The foot of a table-top astronomical model must keep a long, turning arm from tipping it over. A vertical steel spindle, 10 mm in diameter below a 12 mm shoulder, enters from above; the shoulder rests about 50 mm above the table. From below it is clamped by a 16 mm washer, a disc spring and a 13 mm nut, which with the thread's end need 13.5 mm of height and must stay clear of the table. A column foot 43 mm across turns 1 mm above the top face. Everything carried weighs 2.4 kg, centred 85 mm off the axis, and a hand may press down with 8 N at 459 mm. The foot stands on a 200 mm round plinth and may weigh 5 kg. The model is for classrooms; 200 are needed a year.

Weight near the table is what I need. With a 181 mm foot, the hand's moment about the edge is 8 × 368.5 = 2.95 N·m. The arm's own weight gives back 0.13 N·m, so the base must weigh at least 2.82/(9.81 × 0.0905) = 3.2 kg. I make it 4.0 kg of grey iron, sand-cast and painted: cheap ballast that needs only a loose pattern at this volume.

The casting is nearly solid. Underneath, a recess 2 to 3 mm deep leaves a rim to stand on, and a cored pocket takes the nut. Its roof is spot-faced 20 mm wide at 22 mm above the table, so the thread ends 8.5 mm clear. The 10 mm bore is 28.5 mm long and holds the spindle upright. The top is faced at 50.5 mm. The sides step inward as they rise, which lets the pattern draw. Beads, bosses and gadroons are ornament.

The model, in FreeCAD:

```python
"""Base."""

import math

import FreeCAD as App
import Part
from FreeCAD import Vector

BASE_TOP, BASE_SEAT = 50.5, 22
BASE_SPOT = 20
BEADS, BEAD_RING, BEAD_Z, BEAD_R = 84, 67.3, 17.7, 2.3
BOSSES, BOSS_RING, BOSS_Z, BOSS_SLOPE, BOSS_TURN = 12, 46, 31, 13, -7
GADROONS, GADROON_RING, GADROON_Z, GADROON_SLOPE = 18, 27.7, 43.6, 40
SPINDLE_SEAT = 10

ORIGIN = Vector(0, 0, 0)
Y_AXIS, Z_AXIS = Vector(0, 1, 0), Vector(0, 0, 1)


def turned(points):
    """Revolves a half section of (radius, z) points about z; (x, y, radius) arrives by an arc, clockwise if the radius is positive."""
    first = start = Vector(points[0][0], 0, points[0][1])
    edges = []
    for x, z, *radius in points[1:]:
        end = Vector(x, 0, z)
        if radius:
            chord = end - start
            sag = abs(radius[0]) - math.sqrt(radius[0] ** 2 - (chord.Length / 2) ** 2)
            left = Vector(-chord.z, 0, chord.x).normalize()
            middle = (start + end) * 0.5 + left * math.copysign(sag, radius[0])
            edges.append(Part.Arc(start, middle, end).toShape())
        else:
            edges.append(Part.LineSegment(start, end).toShape())
        start = end
    edges.append(Part.LineSegment(start, first).toShape())
    return Part.Face(Part.Wire(edges)).revolve(ORIGIN, Z_AXIS, 360)


def ring(part, radius, count, start=0):
    """Copies of a part around z, each turned to face outwards."""
    outer = part.translated(Vector(radius, 0, 0))
    return [outer.rotated(ORIGIN, Z_AXIS, start + i * 360 / count) for i in range(count)]


BASE_HOLLOW = [(0, BASE_SEAT - 1.5), (12, BASE_SEAT - 1.5), (15, BASE_SEAT - 4.3, 3), (16, 5.8), (19, 3, -3), (78, 2), (81, 0, 4)]

base = turned([*BASE_HOLLOW, (90.5, 0), (90.2, 6), (89, 6.8, -1.3), (82.5, 10.5, 14), (81.3, 12.4, -2), (76.5, 14.2, 10), (75.3, 15.6, -1.6),
               (70.5, 17), (65, 18.4), (61.6, 23, 5), (61.3, 27), (59.5, 29.2, -2), (57.5, 29.2), (56.3, 28.6), (37.5, 33), (35.4, 35.5, 2.7), (35.2, 39.5),
               (33.5, 41.3, -1.8), (32.5, 41.3), (32, 42.2), (31, 42.4), (20.5, BASE_TOP, -30), (0, BASE_TOP)])

boss = (
    turned([(0, -1), (9, -1), (7.3, 1.1), (4.5, 1.1), (0, 4.1, -4.875)])
    .rotated(ORIGIN, Y_AXIS, BOSS_SLOPE)
    .translated(Vector(0, 0, BOSS_Z))
)
gadroon = (
    turned([(0, -9), (2.8, -6.2, -2.8), (3.8, 0), (0, 3.8, -3.8)])
    .rotated(ORIGIN, Y_AXIS, 90 + GADROON_SLOPE)
    .translated(Vector(0, 0, GADROON_Z))
)
bead = Part.makeSphere(BEAD_R).translated(Vector(0, 0, BEAD_Z))

result = (
    base
    .multiFuse(
        ring(boss, BOSS_RING, BOSSES, BOSS_TURN)
        + ring(gadroon, GADROON_RING, GADROONS)
        + ring(bead, BEAD_RING, BEADS)
    )
    .cut(Part.makeCylinder(BASE_SPOT / 2, BASE_SEAT))
    .cut(Part.makeCylinder(SPINDLE_SEAT / 2, 2 * BASE_TOP))
    .removeSplitter()
)
Part.show(result)
```
